A robotic thumb swings about one axis and bends about another; this part joins them. 100 a year. Swing axis = x, y towards the bending axis.

- Swing: fixed on a 4 mm shaft in a post of 4.8 mm radius; its bush flanges end at x = 3.6 and 16.4. Load 600 N.
- Swing link: 3 mm pin at y = -6.8, z = -5.9; link face at x = 20.15; 360 N.
- Bending axis: passes through (0, 18, 0), turned -18° from z about y, so that its +z end leans towards -x. Two 3 mm pins; thumb flanges 17.2 mm apart.
- Two push links, 1.2 mm thick, 190 N each, start 5.15 mm from mid-plane, on 3 mm pins at (-6.8, 4.2) from the bending axis. Couplers start at 7.5 mm.
- An 8 mm bearing passes between the links.
- Spring: 2 mm post at y = 4, z = 7, hook at x = -3.1.
- Two 1.1 mm leads pass in a 3.18 mm nylon tube.

Two axes at a fixed skew, with pins that must stay in line, call for one rigid piece. I mill it from 7075.

Below, two ears of 3.55 mm straddle the post and grip the shaft in 3.99 mm holes. A 3 mm bar joins them at y = 6.5, so it clears the post by 1.7 mm. The front ear grows into the crank for the swing link. The rear ear has an arm for the spring's post.

Above, two cheeks carry the bending axis, 0.05 mm inside the thumb's flanges. Each rises into a horn. A push link on an overhung pin would tilt it, so each horn is a fork with a 1.3 mm slot and a 1 mm leaf on each side. The leaves bear 190 / (2 × 3 × 1) = 32 MPa. The inner leaves stand 8.2 mm apart and let the bearing through.

The leads snap through a 1 mm throat into a 3.1 mm eye in the bar, and the nylon tube is pushed in after them.

The part in CadQuery (millimetres):

```python
"""Thumb seat."""

import math
import cadquery as cq


def polar(radius, angle, about=(0, 0)):
    return about[0] + radius * math.cos(math.radians(angle)), about[1] + radius * math.sin(math.radians(angle))


def heading(a, b):
    return math.degrees(math.atan2(b[1] - a[1], b[0] - a[0]))


PIN = 2
KNUCKLE_PIN = 3
SWING_PIN = 4
PRESS = 0.01  # a hole that grips a pin is reamed so much smaller than the pin: with the pin's own oversize, as much as the thinnest eye bears
STUB_PRESS = 0.02  # the thumb's turned base pins have no oversize and nothing else keeps them in, so they need a tighter hole
LEAD_IN = 0.6  # a 0.3 chamfer, on the diameter
BUSH_FLANGE = 0.4
SIDE_GAP = BUSH_FLANGE + 0.05
THRUST_D = 8
SWING_RANGE = (27, 95)
SEAT_RISE, SEAT_SKEW, SWING_CRANK_R, SWING_CRANK_LEAD = 18, 18, 9, 12
SWING_CRANK_PIN = 3
SWING_CRANK_EYE = 2.9
THUMB_POSE = 60
POST_X = (4, 16)
SEAT_EAR_T, SEAT_HALF, SEAT_BAR_Y, SEAT_SOLE = POST_X[0] - SIDE_GAP, 4.5, (6.5, 9.5), -3.6
SEAT_HOOK = (-3.1, 4, 7)
SEAT_ARM = (1.9, 9.5)
SEAT_FRONT = POST_X[1] + SIDE_GAP + SEAT_EAR_T
THUMB_LINK_T = 1.2
THUMB_GAP = 0.1
FORK_Z, FORK_LEAF, FORK_GAP, FORK_FRONT, FORK_ROOT_Y, FORK_CORNER = THRUST_D / 2 + THUMB_GAP, 1, 0.05, -4.3, -5.5, 1.5
FORK_SLOT = (FORK_Z + FORK_LEAF, FORK_Z + FORK_LEAF + THUMB_LINK_T + 2 * FORK_GAP)
FORK_FLOOR, FORK_SLANT = 3.85, 23  # the slot's floor, from the base pivot, lies along the link of the folded thumb
ROOT_BAY_HALF = 9
CHEEK_Z, CHEEK_R, CHEEK_HUB_R = (FORK_Z + FORK_CORNER, ROOT_BAY_HALF - SIDE_GAP), 4.2, 3.3
HORN_Z = FORK_SLOT[1] + FORK_LEAF
HORN_R = 2.9
HORN_PIN = 3
HORN = polar(8, 88)  # the horn's pin, from the base pivot along the thumb as it stands; the couplers stay 30 degrees off their dead centre
LEAD_EYE_X, LEAD_EYE_SLANT, LEAD_EYE_D, LEAD_THROAT = -1.3, 30, 3.1, 1  # the thumb's leads snap into this eye in the seat, which points along the open thumb
LEAD_BUSH = (2.36, 3.18, 5.5)  # a length of 1/8 inch nylon tube slides along them into the eye: bore, outside, length


def carried(point, angle, joint=(0, 0)):
    """Where a point of a segment lies, with the segment at that angle and its joint there."""
    return polar(math.hypot(*point), heading((0, 0), point) + angle, joint)


def swing_crank(swing):
    """The crank pin (y, z) in the swing frame; it points at the palm frame near the middle of the range."""
    return polar(SWING_CRANK_R, 180 + SWING_CRANK_LEAD + swing - sum(SWING_RANGE) / 2)


THUMB_PIVOT = cq.Location((0, 0, 0), (0, 1, 0), -SEAT_SKEW) * cq.Location((0, SEAT_RISE, 0))  # in the seat's frame


def belt(work, *wheels):
    """The outline of a belt laid anticlockwise round circles (x, y, r); a negative r is a hollow, and 0 a sharp corner."""
    runs = []
    for a, b in zip(wheels, wheels[1:] + wheels[:1]):
        along = heading(a, b) + math.degrees(math.asin((a[2] - b[2]) / math.dist(a[:2], b[:2])))
        runs.append((polar(a[2], along - 90, a), polar(b[2], along - 90, b)))
    work = work.moveTo(*runs[0][0])
    for (_, end), following in zip(runs, runs[1:] + runs[:1]):
        work = work.lineTo(*end)
        if math.dist(end, following[0]) > 1e-6:
            work = work.tangentArcPoint(following[0], relative=False)
    return work.close()


def block(x, y, z):
    """A box over the spans x, y and z."""
    spans = (x, y, z)
    return cq.Workplane("XY").box(*(max(s) - min(s) for s in spans), centered=False).translate(tuple(min(s) for s in spans))


def both(half):
    return -half, half


def sides(inner, outer):
    return (inner, outer), (-outer, -inner)


SEAT_CRANK = swing_crank(90)
SEAT_HORN = carried(HORN, THUMB_POSE)

low, high = (y - SEAT_RISE for y in SEAT_BAR_Y)

# the fork, in the frame of the thumb's base pivot
fork = belt(cq.Workplane("XY"), (-CHEEK_R, low, 0), (CHEEK_R, low, 0), (0, 0, CHEEK_R), (*SEAT_HORN, HORN_R)).extrude(CHEEK_Z[1], both=True)
fork = fork.cut(block(both(15), (high, 15), both(FORK_Z)))
fork = fork.cut(block((FORK_FRONT, 15), (FORK_ROOT_Y, 15), both(CHEEK_Z[0])).edges("|Y").fillet(FORK_CORNER))
for span in sides(*FORK_SLOT):
    fork = fork.cut(block(both(15), (FORK_FLOOR, 15), span).rotate((0, 0, 0), (0, 0, 1), FORK_SLANT))
for span in sides(HORN_Z, CHEEK_Z[1]):  # the couplers lie outside the horns
    fork = fork.cut(
        belt(
            cq.Workplane("XY", origin=(0, 0, min(span))),
            (CHEEK_R + 3, 0, 0), (CHEEK_R + 3, 15, 0), (-15, 15, 0), (-15, -3, 0), (-CHEEK_R - 3, -3, 0), (0, 0, -CHEEK_HUB_R),
        ).extrude(max(span) - min(span))
    )
for side in (1, -1):
    cheek = cq.Plane(origin=(0, 0, side * CHEEK_Z[1]), xDir=(1, 0, 0), normal=(0, 0, side))
    fork = (
        fork.copyWorkplane(cq.Workplane(cheek))
        .pushPoints([(0, 0)])
        .cskHole(KNUCKLE_PIN - STUB_PRESS, KNUCKLE_PIN + LEAD_IN, 90, depth=CHEEK_Z[1])
    )
fork = fork.cut(cq.Workplane("XY").pushPoints([SEAT_HORN]).circle((HORN_PIN - PRESS) / 2).extrude(HORN_Z, both=True))

# the seat, which swings about x
seat = cq.Workplane(obj=fork.val().moved(THUMB_PIVOT))
seat = seat.union(block((0, SEAT_FRONT), SEAT_BAR_Y, both(SEAT_HALF)))
seat = seat.union(block((0, SEAT_EAR_T), (SEAT_SOLE, SEAT_BAR_Y[1]), both(SEAT_HALF)))
seat = seat.union(
    belt(
        cq.Workplane("YZ", origin=(SEAT_FRONT - SEAT_EAR_T, 0, 0)),
        (SEAT_BAR_Y[1], -SEAT_HALF, 0), (SEAT_BAR_Y[1], SEAT_HALF, 0), (0, 0, SEAT_HALF), (*SEAT_CRANK, SWING_CRANK_EYE), (0, -SEAT_HALF - 3, -3),
    ).extrude(SEAT_EAR_T)
)
seat = seat.union(block((0, SEAT_EAR_T), (SEAT_ARM[0], SEAT_BAR_Y[1]), (0, SEAT_ARM[1])))

# the eye for the leads and its throat
eye = cq.Plane(origin=(LEAD_EYE_X, sum(SEAT_BAR_Y) / 2 - SEAT_RISE, 0), xDir=(0, 0, 1), normal=(*polar(1, 90 - LEAD_EYE_SLANT), 0))
throat = block((-15, LEAD_EYE_X), (low, high), both(LEAD_THROAT / 2))
lead_eye = cq.Workplane(eye).circle(LEAD_EYE_D / 2).extrude(LEAD_BUSH[2] / 2, both=True)
seat = seat.cut(throat.val().moved(THUMB_PIVOT)).cut(lead_eye.val().moved(THUMB_PIVOT))

# the holes for the swing pin, the crank pin and the post
seat = (
    seat.copyWorkplane(cq.Workplane("YZ", origin=(SEAT_FRONT, 0, 0)))
    .pushPoints([(0, 0)])
    .cskHole(SWING_PIN - PRESS, SWING_PIN + LEAD_IN, 90, depth=SEAT_FRONT)
    .pushPoints([SEAT_CRANK])
    .hole(SWING_CRANK_PIN - PRESS, depth=SEAT_EAR_T)
    .copyWorkplane(cq.Workplane("YZ", origin=(SEAT_EAR_T, 0, 0)))
    .pushPoints([SEAT_HOOK[1:]])
    .hole(PIN, depth=SEAT_EAR_T)
)

result = seat
```
